- Holds an HC-SR04 ultrasonic ranger upright on a robot's deck, looking level and forward.
- Datum: deck surface, below the middle of the ranger board's front face.
- Ranger: board 45 x 20 mm and 1.6 mm thick, its middle 25 mm above the deck. Two cans, 16 mm across and 12 mm long, stand 26 mm apart on its front.
- Also on the front: a crystal 10 x 4 mm and 3.5 mm high, 7.7 mm below the cans' line, and four solder joints, 1.4 mm high, in a row 7.5 mm above it.
- The board's lower fixing holes are 40.6 mm apart, 7.8 mm below its middle; they are 2 mm across.
- Deck: M3 holes 34 mm apart, 10 mm ahead of the datum.
- Loads: light knocks, and a plug pushed on from above. 200 a year, indoors.

The cans themselves locate the ranger: they pass through two 16.4 mm holes in an upright plate, so two small screws only hold the board against it.

The upright is 48 mm wide, 36 mm high and 5 mm thick. That thickness gives 1.7 x 6 mm tapping screws 4.4 mm of thread in 1.4 mm pilots, and still lets the cans stand 7 mm proud. A window clears the crystal, and a notch in the top edge clears the solder joints, so the board lies flat.

A foot of 15 x 3 mm takes the two deck screws in 3.4 mm holes. A gusset 3 mm wide and 7 mm high stiffens the corner against the push of the plug.

It is printed in PLA on the back of its upright. Can holes and pilots then stand vertical in the printer and come out round.

The part in build123d (millimetres):

```python
"""Ranger bracket."""

import functools
from build123d import *

SIDES = (1, -1)  # left, right
M3_CLEAR = 3.4
RANGER_Y = -40
RANGER_Z = 25
CAN_PITCH = 26
TRANSDUCER_D = 16
RANGER_HOLES = (40.6, 15.6)
RANGER_PINS = 7.5
BRACKET_T, BRACKET_W, BRACKET_FOOT, BRACKET_FOOT_T = 5, 48, 15, 3
BRACKET_SCREWS = [(s * 17, RANGER_Y - 10) for s in SIDES]


@functools.cache
def make_ranger_bracket():
    """An angle whose upright takes both transducers of an HC-SR04; its origin lies on the upper deck, under the ranger's board."""
    with BuildPart() as bracket:
        with BuildSketch(Plane.XZ) as upright:
            Rectangle(BRACKET_W, RANGER_Z + 11, align=(Align.CENTER, Align.MIN))
            fillet(upright.vertices().group_by(Axis.Y)[-1], 10)
            with Locations(*[(s * CAN_PITCH / 2, RANGER_Z) for s in SIDES]):
                Circle(TRANSDUCER_D / 2 + 0.2, mode=Mode.SUBTRACT)
            with Locations((0, RANGER_Z - 10)):
                RectangleRounded(12, 10, 1.5, mode=Mode.SUBTRACT)  # clears the crystal
            with Locations((0, RANGER_Z + RANGER_PINS + 3.5)):
                RectangleRounded(11, 10, 1, mode=Mode.SUBTRACT)  # and the header's solder joints
            with Locations(*[(s * RANGER_HOLES[0] / 2, RANGER_Z - RANGER_HOLES[1] / 2) for s in SIDES]):
                Circle(0.7, mode=Mode.SUBTRACT)  # pilots for 1.7 mm screws
        extrude(amount=BRACKET_T)
        with BuildSketch() as foot:
            Rectangle(BRACKET_W, BRACKET_FOOT, align=(Align.CENTER, Align.MAX))
            fillet(foot.vertices().group_by(Axis.Y)[0], 5)
            with Locations(*[(x, y - RANGER_Y) for x, y in BRACKET_SCREWS]):
                Circle(M3_CLEAR / 2, mode=Mode.SUBTRACT)
        extrude(amount=BRACKET_FOOT_T)
        with BuildSketch(Plane.YZ):  # gusset
            Polygon((-BRACKET_T, BRACKET_FOOT_T), (-BRACKET_T, BRACKET_FOOT_T + 7), (-BRACKET_T - 7, BRACKET_FOOT_T), align=None)
        extrude(amount=1.5, both=True)
    return bracket.part


result = make_ranger_bracket()
```
